In a robot vacuum the dust box drops into a well, and its filter must then meet an air window in the well's wall. Design the seal between them. 500,000 a year, plus spares, since it is thrown away with the filter.

Everything is centred on the filter's face, which is upright and flush with the box.

1. The filter's rim is 96.4 × 36.4 mm, and lies in a recess of 96.7 × 36.7 mm in the box. Inside the rim the pleats begin at 91.2 × 31.2 mm. A pull tab 24 mm wide runs down from the rim's lower edge, flush with it, in a recess of its own.
2. The window in the wall is 88 × 28 mm.
3. With the box home, the wall is 1.2 mm from the filter's face.
4. The box is lifted straight up, so the seal slides along the wall at every emptying.
5. The blower draws 2,100 Pa through the window. Air must not come in from the well, nor round the filter's rim.

Two leaks lie close together here: the gap to the wall, and the seam between filter and box. One foam ring can cover both. Outside it measures 98.8 × 38.8 mm, so it laps about 1 mm over the seam on to the box. At the pull tab it lies on the tab instead, and the narrow joint round the tab stays open, a small leak still to be measured. Inside it stops at 91.2 × 31.2 mm, where the pleats begin, and blocks none of them.

The foam is 1.8 mm thick and is squeezed to 1.2 mm, about a third. That is enough to follow a moulded wall, yet soft enough to slide when the box is lifted.

It is glued to the filter's rim, so a new filter always brings a fresh seal. A flat ring with rounded corners is cut from sheet on a steel-rule die, which is the cheapest way to make a part that is thrown away.

The model, in CadQuery:

```python
"""Filter gasket."""

import cadquery as cq

FILTER_Y = (-90, 4)
FILTER_Z = (22, 56)

FILTER_SIZE = (FILTER_Y[1] - FILTER_Y[0], FILTER_Z[1] - FILTER_Z[0])

FILTER_GASKET_T = 1.8


def filter_plate(out):
    return (
        cq.Workplane("XY")
        .rect(FILTER_SIZE[0] + 2 * out, FILTER_SIZE[1] + 2 * out)
        .extrude(FILTER_GASKET_T)
        .edges("|Z")
        .fillet(2 + out)
    )


result = filter_plate(2.4).cut(filter_plate(-1.4))
```
